In a car's charging plug, each of two small signal sockets grips a 3 mm pin with four phosphor bronze fingers. Bronze relaxes when warm, so a separate spring round the fingers must supply the grip.

- Fingers, as machined: 4.6 mm across outside, bored 3.1 mm, parted by four 1 mm slits at 90 degrees.
- Seat: a groove round the fingers, 4.4 mm across its floor and 2.2 mm wide, centred 4 mm behind the socket's mouth. 
- Force: about 1.6 N from each finger on the pin. 
- The spring may turn in its groove, but must always press on all four fingers.
- The socket slides into a plastic bore 5.1 mm across at its narrowest.
- The spring goes on over the mouth and stays unaided.
- 7,000 matings in ten years, outdoors at -30 to +50 °C, with rain and up to 50 K of contact heating.
- 100,000 a year.

Four fingers need an inward push that lasts, in a space only 0.35 mm deep between groove floor and plastic bore. An open band coiled from flat wire fits there. Stainless 301 spring steel stands the rain and keeps its force at temperatures where bronze relaxes.

The band is 2 mm wide, which leaves 0.1 mm each side in the groove. At 0.15 mm thick it is 4.7 mm across when seated, so it clears the bore by 0.2 mm.

Seated, it covers 305 degrees. The 55 degree gap is narrower than a finger, which spans about 64 degrees, so no finger is missed however the band turns.

It is coiled 40 degrees further than it sits, which gives the preload and still leaves 15 degrees between the ends. Over 12.1 mm of wire, bending stress averages 190,000 × 0.075 × 0.70/12.1 = about 820 MPa and is higher opposite the gap, so the wire must be hard-rolled. Grip and life remain to be tested.

CAD program (CadQuery, mm):

```python
"""Pilot spring, as seated. Z is the socket's axis; the origin is the groove's middle, 4 mm behind the socket's mouth."""

import cadquery as cq

fingers = 4.6
band = 0.15
band_w = 2
sink = 0.1
BAND_ARC = 305

band_radius = (fingers + band) / 2 - sink

spring = (
    cq.Workplane("XZ")
    .center(band_radius, 0)
    .rect(band, band_w)
    .revolve(BAND_ARC, (-band_radius, 0, 0), (-band_radius, 1, 0))
)

result = spring
```
